- Bolted to a crawler's tail, it carries the cable swivel and leads the wires from it into the hull.
- Load: 4.4 kN straight back.
- Datum: centre of the bolt pattern on the tail face; x across, y back, z up. The face is 72 mm wide and runs from z = -36 to 58.
- Tail: M6 threads at x = ±24, z = ±21.5; a 7 mm wire hole at x = 25, z = 0.
- Swivel: pivots about x at y = 22, level to upright. Its block is 29.6 mm wide and its heel reaches 13.9 mm from the pivot; it must stop on this part.
- Two hollow pivot pins, fitted from outside: 12 mm up to x = ±20.5, then 14.8 mm heads to ±29.9. The wires leave the left one at x = 25.
- Screwed M16 x 1 caps, 23 mm across, seal the pins' outer ends.
- Under sewage to 10 m. 150 a year.

Two ears and a base plate in one piece of 316 avoid a weld in the recovery path. It is milled from a block on four sides.

The ears stand 30 mm apart, 0.2 mm clear of the swivel on each side. The 8 mm plate ends 14 mm from the pivot, so the swivel's square heel lands on it at either end of the swing.

Each ear is 21 mm thick, because it holds a 12 mm seat for the pin, a 15 mm bore for its head and the cap's thread in line. A 7 mm hole runs from the tail face into the left ear and meets the wires at x = 25. Shallow recesses take O-rings at the tail face and under the caps.

The screws sit 8.5 mm above and below the ears, so their heads are clear. At 1.1 kN, each screw bends the plate beside its ear with 9.4 N m, about 42 MPa over 21 x 8 mm.

CAD program (build123d, mm):

```python
"""Clevis."""

from build123d import *

CLEARANCE = {2: 2.4, 2.5: 2.9, 3: 3.4, 4: 4.5, 5: 5.5, 6: 6.6}
LEAD_IN = 0.3
TAIL = 286
SWIVEL_Y, SWIVEL_HALF, CLEVIS_PLATE, EAR, SWIVEL_WIRE_X = 308, 15, 8, 21, 25
PIN_HEAD = (20.5, 30)  # the swivel pins' heads span the wires' hole, so no O-ring touches its edge
CLEVIS_SCREWS = [(s * 24, t * 21.5) for s in (-1, 1) for t in (-1, 1)]
X, Y, Z = Vector(1, 0, 0), Vector(0, 1, 0), Vector(0, 0, 1)
BELOW = (Align.CENTER, Align.CENTER, Align.MAX)
CUT = Mode.SUBTRACT


def at(point, out=Z, x=None):
    """A place on a face: its z points out of the metal."""
    return Location(Plane(point, x_dir=x or (Y if abs(out.X) > 0.9 else X), z_dir=out))


def both_sides(half):
    return half + [(-x, y) for x, y in reversed(half)]


def drilled(places, d, depth):
    with Locations(*places):
        Cylinder(d / 2, depth, align=BELOW, mode=CUT)


def sunk(places, d, mouth):
    with Locations(*places):
        Cone(d / 2, mouth / 2, (mouth - d) / 2, align=BELOW, mode=CUT)


def seat(places, d, depth):
    """A fitted bore with its lead-in."""
    drilled(places, d, depth)
    sunk(places, d, d + 2 * LEAD_IN)


def block(x, y, z, mode=Mode.ADD):
    with Locations((sum(x) / 2, sum(y) / 2, sum(z) / 2)):
        Box(*(abs(b - a) for a, b in (x, y, z)), mode=mode)


def rounded_outline(corners, radius):
    with BuildSketch() as outline:
        Polygon(*corners, align=None)
        fillet(outline.vertices(), radius)
    return outline.sketch


def oblong(width, y0, y1, radius):
    return rounded_outline(both_sides([(width / 2, y0), (width / 2, y1)]), radius)


pivot = SWIVEL_Y - TAIL
with BuildPart() as part:
    with BuildSketch(Plane.YZ):
        with Locations((pivot, 0)):
            Circle(13)
            Rectangle(pivot, 26, align=(Align.MAX, Align.CENTER))
    extrude(amount=SWIVEL_HALF + EAR, both=True)
    block((-SWIVEL_HALF, SWIVEL_HALF), (0, 50), (-20, 20), CUT)
    extrude(at((0, 0, 0), Y) * oblong(2 * (SWIVEL_HALF + EAR), -27, 27, 6), CLEVIS_PLATE)
    seat([at((s * PIN_HEAD[0], pivot, 0), X * s) for s in (-1, 1)], 12, PIN_HEAD[0] - SWIVEL_HALF)
    for d, depth in ((19.5, 0.9), (16, 7), (15, SWIVEL_HALF + EAR - PIN_HEAD[0])):  # M16 x 1
        drilled([at((s * (SWIVEL_HALF + EAR), pivot, 0), X * s) for s in (-1, 1)], d, depth)
    drilled([at((x, 0, z), -Y) for x, z in CLEVIS_SCREWS], CLEARANCE[6], CLEVIS_PLATE)
    drilled([at((SWIVEL_WIRE_X, 0, 0), -Y)], 7, pivot)
    drilled([at((SWIVEL_WIRE_X, 0, 0), -Y)], 12.4, 0.9)

result = part.part
```
